- The sheets stack into a servo motor's rotor core, 66 long, which carries the magnets' flux and passes their torque to the shaft.
- Shaft: 32.06 across, with one keyway 5.1 wide whose floor lies 13.7 from the axis.
- Magnets: ten round the core in each of two rows, each row 33 long. They have flat backs 20 wide, lying 35 from the axis.
- The second row must sit 3° round from the first, to cancel cogging.
- A retaining compound fills the play on the shaft.
- Peak torque 28.65 N m, 3000 rpm, about 100 °C.
- One shape of sheet for the whole core, as there is money for one die only.
- 1.32 million a year.

The 3° step with a single die is the puzzle. I put the key tab 1.5° off the middle of a flat. Half the sheets go on turned over, so their flats lie 1.5° the other way, and the two rows end up 3° apart.

Each sheet is 0.5 electrical steel, M400-50A, so 132 make the 66. Bore, tab and outline are cut in one stroke, which keeps the magnets' seats true to the shaft.

Ten flats, 20.2 wide, lie 35 from the axis. Between them stand nibs 0.8 high, which place each magnet sideways with 0.1 a side for glue.

The bore is 32.1, a gap of 0.04 for the compound. The tab is 5 wide and reaches in to 14. If it carried all the torque alone, each would see 28.65 / 0.015 / 132, about 14 N, which is little for its 0.7 mm² of flank.

The model, in OpenSCAD:

```openscad
// Rotor lamination.

$fn = 192;

SHEET = 0.5;
POLES = 10;  // two rows of magnets, offset against cogging
SKEW = 3;
CORE_FLAT = 35;
MAGNET_W = 20;
GLUE = 0.1;
NIB_H = 0.8;
NIB_R = 0.3;
TAB_W = 5;  // the sheets' key
TAB_H = 2;
TAB_R = 0.4;
RING_FIT = 0.06;
CORE_SEAT_D = 32;
CORE_PLAY = 0.04;
CORE_BORE = CORE_SEAT_D + RING_FIT + CORE_PLAY;
eps = 0.01;

function turned_by(p, angle) = [
    p[0] * cos(angle) - p[1] * sin(angle),
    p[0] * sin(angle) + p[1] * cos(angle)
];

// Ten flats for the magnets with a nib between them, half the skew off the key.
module core_outline() {
    x = MAGNET_W / 2 + GLUE;
    pole = [[x, CORE_FLAT + NIB_H], [x, CORE_FLAT], [-x, CORE_FLAT], [-x, CORE_FLAT + NIB_H]];
    offset(r = NIB_R) offset(delta = -NIB_R)
        polygon([for (k = [0 : POLES - 1]) for (p = pole) turned_by(p, k * 360 / POLES + SKEW / 2)]);
}

module core_bore() {
    difference() {
        circle(d = CORE_BORE);
        translate([0, CORE_SEAT_D / 2])
            offset(r = TAB_R)
                square([TAB_W - 2 * TAB_R, 2 * TAB_H - 2 * TAB_R], center = true);
    }
}

difference() {
    linear_extrude(SHEET) core_outline();
    translate([0, 0, -eps]) linear_extrude(SHEET + 2 * eps) core_bore();
}
```
